The cargo box of a drone is made of thin sheet, and this piece joins its side and end walls at the corner where the door hangs. Datum: the outer corner at the box's underside; distances from the corner, then height, in mm.
- The box is 284 high; its walls lie inside this piece. Seen from outside, the side is to the right of the corner and the end to the left.
- Side: two hinges with M4 screws at 16, heights 45, 75, 194 and 224; rivets of 4 mm at 16, heights 116 and 155.
- End: rivets at 17, heights 38 to 233 in steps of 39.
- An 18 mm landing leg comes out through the side at 16, height 270.
- Its bracket pushes up to 500 N fore and aft through the upper hinge's two screws.
- In the same layer, the floor's upturned edges start 30.5 from the corner and the door 32.
- Wet, knocked about; 100 pieces yearly.

A straight corner with holes is a length of angle: 6063-T6, 30 x 30 x 1 mm, sawn to 284 mm, drilled and painted. No tool is needed, and the stock brings a true right angle.

The 30 mm legs fill the space up to the floor's edges, with 0.5 mm to spare, and stay 2 mm from the door. They have to be this wide for the landing leg: its 18.5 mm hole, centred 16 mm from the corner, leaves 4.75 mm to the edge.

One millimetre is enough for the bracket's push. Shared by two M4 screws it gives 250 N / (4 x 1) mm² = 63 MPa of bearing pressure. The hinge screws take the place of rivets at their heights, so the side needs only two rivets between the hinges. Their holes are 4.5 mm, to let the door be set; the rivet holes are 4.2 mm.

The model, in build123d:

```python
"""Hinge rail."""

from functools import cache
from build123d import *

DOWN = (Align.CENTER, Align.CENTER, Align.MAX)
SIDES = (-1, 1)
PX = (1, 0, 0)
NX = (-1, 0, 0)
PY = (0, 1, 0)
NY = (0, -1, 0)
PZ = (0, 0, 1)
CLEAR = {2.5: 2.9, 3: 3.4, 4: 4.5, 5: 5.5, 6: 6.6, 8: 9}
RIVET_HOLE = 4.2  # ISO 15977; a drill is run through the clamped sheets before riveting
BOX_L = 335
BOX_H = 284
RAIL = 30
RAIL_T = 1
RAIL_RIVET, RAIL_RIVET_Z = 17, [38 + 39 * k for k in range(6)]
HINGE_Y = 304
HINGE_Z = (60, 209)
HINGE_L = 50
HINGE_SCREWS = (15, 15)
LEG_D = 18
LEG_Y = 319
LEG_Z = 270


def facing(at, axis, x=None):
    """A place whose z points along axis."""
    return Location(Plane(at, x_dir=x or (PY if abs(axis[0]) > 0.9 else PX), z_dir=axis))


def drill(places, d, depth):
    with Locations(*places):
        Cylinder(d / 2, depth, align=DOWN, mode=Mode.SUBTRACT)


def outline(points, radius=0):
    with BuildSketch() as shape:
        with BuildLine():
            Polyline(*points, close=True)
        make_face()
        if radius:
            fillet(shape.vertices(), radius)
    return shape.sketch


def hinge_holes(side):
    return [(HINGE_Y + side * HINGE_SCREWS[0], z + t * HINGE_SCREWS[1]) for z in HINGE_Z for t in SIDES]


def rail_rivet_zs(hinged):
    """On a side of the box; the hinges' screws stand in for the rivets that they cover."""
    return [z for z in RAIL_RIVET_Z if not hinged or all(abs(z - h) > HINGE_L / 2 + 5 for h in HINGE_Z)]


def rail_holes(hand, hinged=False):
    """(place, diameter) of a corner rail's holes; its corner is the z axis, its legs run to +x and +y."""
    side = lambda u, z: facing((0, u, z), NX) if hand > 0 else facing((u, 0, z), NY)
    end = lambda u, z: facing((u, 0, z), NY) if hand > 0 else facing((0, u, z), NX)
    return [*((side(BOX_L - LEG_Y, z), RIVET_HOLE) for z in rail_rivet_zs(hinged)), *((end(RAIL_RIVET, z), RIVET_HOLE) for z in RAIL_RIVET_Z),
            (side(BOX_L - LEG_Y, LEG_Z), LEG_D + 0.5), *((side(BOX_L - y, z), CLEAR[4]) for y, z in hinge_holes(1) if hinged)]


def rail_of(hand, hinged=False):
    with BuildPart() as rail:
        extrude(outline([(0, 0), (RAIL, 0), (RAIL, RAIL_T), (RAIL_T, RAIL_T), (RAIL_T, RAIL), (0, RAIL)]), BOX_H, dir=PZ)
        for at, d in rail_holes(hand, hinged):
            drill([at], d, RAIL_T)
    return rail.part


@cache
def make_hinge_rail():
    return rail_of(-1, True)


result = make_hinge_rail()
```
